The front ball bearing of a servo motor (52 mm outside, outer ring's end face from 43.4 mm, inner ring up to 33.6 mm) must be held forward in its seat against 250 N along the shaft. From the bearing's rear face and the shaft axis, the seat's hub ends 0.3 mm further forward; two M4 screws arrive from the front at (±30.5, 0) and reach 4 mm behind the face, and two tapered pegs, 4.6 mm at the root, stand at (0, ±30.5) and reach 2.5 mm behind it. A 34 mm shaft collar turns in the middle, the rotor begins 6 mm behind the face, the winding's bore has a radius of 36.2 mm, and 20,000 are needed a year.

The screws come from the front. Nuts behind, 3.2 mm high, would leave less than 2.8 mm before the rotor for the plate, too thin for the bending worked out below, so the part itself must carry the threads. A flat plate in S235, blanked, tapped and zinc plated, does that cheaply.

It is 4.76 mm thick, so the screws use 4 mm of thread, one diameter, and 1.2 mm remains to the rotor. The 41 mm bore covers the whole face of the outer ring and clears the turning collar by 3.5 mm all round.

The body is 60 mm across, with two ears for the screws that end at a radius of 35.5 mm, just inside the winding. Two open notches, 4.9 mm wide, drop over the pegs and line up the threads.

The notches are the weakest section. With 500 N in each screw, the plate bends there with 500 x 15.3 N mm over 57 mm³, or 134 MPa. That is safe for this steel, and 1,000 N of clamping exceeds the 250 N load. The screws must not be tightened much harder.

CAD program (FreeCAD, mm):

```python
"""Bearing retainer."""

import FreeCAD as App
import Part
from FreeCAD import Vector
from math import hypot

retainer_thick, retainer_d, retainer_bore = 4.76, 60, 41
retainer_screw_r = 30.5
retainer_ear_r = 5
retainer_peg_r = 2.3
retainer_peg_play = 0.15


def turn(point, angle):
    return App.Rotation(Vector(0, 0, 1), angle).multVec(point)


retainer_screws = [Vector(retainer_screw_r, 0, 0), Vector(-retainer_screw_r, 0, 0)]
retainer_pegs = [turn(p, 90) for p in retainer_screws]

x, r = retainer_screw_r, retainer_ear_r
ears = Part.Wire([
    Part.LineSegment(Vector(-x, -r, 0), Vector(x, -r, 0)).toShape(),
    Part.Arc(Vector(x, -r, 0), Vector(x + r, 0, 0), Vector(x, r, 0)).toShape(),
    Part.LineSegment(Vector(x, r, 0), Vector(-x, r, 0)).toShape(),
    Part.Arc(Vector(-x, r, 0), Vector(-x - r, 0, 0), Vector(-x, -r, 0)).toShape(),
])

plate = Part.makeCylinder(retainer_d / 2, retainer_thick)
plate = plate.fuse(Part.Face(ears).extrude(Vector(0, 0, retainer_thick))).removeSplitter()
for p in retainer_pegs:
    plate = plate.cut(Part.makeCylinder(retainer_peg_r + retainer_peg_play, retainer_thick, p))

corners = [
    e for e in plate.Edges
    if abs(e.CenterOfMass.z - retainer_thick / 2) < 1e-4
    and abs(hypot(e.CenterOfMass.x, e.CenterOfMass.y) - retainer_d / 2) < 1e-4
    and abs(e.CenterOfMass.y) > 1
]
plate = plate.makeFillet(0.5, corners)

plate = plate.cut(Part.makeCylinder(retainer_bore / 2, retainer_thick))
for p in retainer_screws:
    plate = plate.cut(Part.makeCylinder(4 / 2, retainer_thick, p))

result = plate
Part.show(result)
```
